Grass is cut by three small knives that swing freely from a spinning disc. Design the knife.

- Pivot: a 6 mm round shoulder, 1.2 mm long between screw head and disc, 67.5 mm from the disc's axis.
- The three together must cut a swath at least 160 mm wide; a fixed guard wall stands at radius 94.
- 2,800 rpm. The disc changes its direction of turn to share the wear.
- On a stone the knife must swing away, not break.
- Wet grass and sap; stored damp over winter.
- 300,000 a year for new mowers, before spares.

A disc that turns both ways needs an edge on both long sides, so the knife is a symmetrical strip, 18 mm wide and 35 mm long. It reaches 22 mm beyond the pivot. Its corners sweep a radius of 90 mm, which cuts 180 mm and leaves 4 mm to the guard. When the knife swings back by 22°, one corner points straight out and reaches 91 mm, which still leaves about 3 mm.

At 0.7 mm thick it weighs about 3 g and pulls on its pivot with 18 N. That keeps it flung out in grass, yet lets it fold back on a stone. The 1.2 mm shoulder leaves 0.5 mm of end play, and the 6.3 mm hole 0.3 mm on the diameter, so sap doesn't lock it easily.

The blank is stamped from 420 stainless strip, hardened to 52 HRC to keep an edge, and ground on both sides at 20°. The bevels are on the upper face, so the edges lie at the very underside, where the cutting height is measured.

The part in OpenSCAD (millimetres):

```openscad
// Blade, about its pivot: x points away from the disc's axis, z up from the knife's underside.

$fn = 96;

BLADE = [35, 18, 0.7];
BLADE_EYE = 13;
BLADE_HOLE = 6.3;
BEVEL = 20;
CORNER = 0.5;
eps = 0.01;

module blade_outline() {
    offset(r = CORNER) offset(delta = -CORNER)
        translate([-BLADE_EYE, -BLADE[1] / 2])
            square([BLADE[0], BLADE[1]]);
}

// drawn in y and z, out along x
module bevel() {
    width = BLADE[1];
    thick = BLADE[2];
    rotate([90, 0, 90])
        linear_extrude(2 * BLADE[0], center = true)
            polygon([
                [width / 2 + 1, -tan(BEVEL)],
                [width / 2 + 1, 2 * thick],
                [width / 2 - 2 * thick / tan(BEVEL), 2 * thick]
            ]);
}

module blade() {
    difference() {
        linear_extrude(BLADE[2]) blade_outline();
        translate([0, 0, -eps])
            cylinder(d = BLADE_HOLE, h = BLADE[2] + 2 * eps);
        // both edges cut: the disc turns either way
        for (a = [0, 180])
            rotate([0, 0, a]) bevel();
    }
}

blade();
```
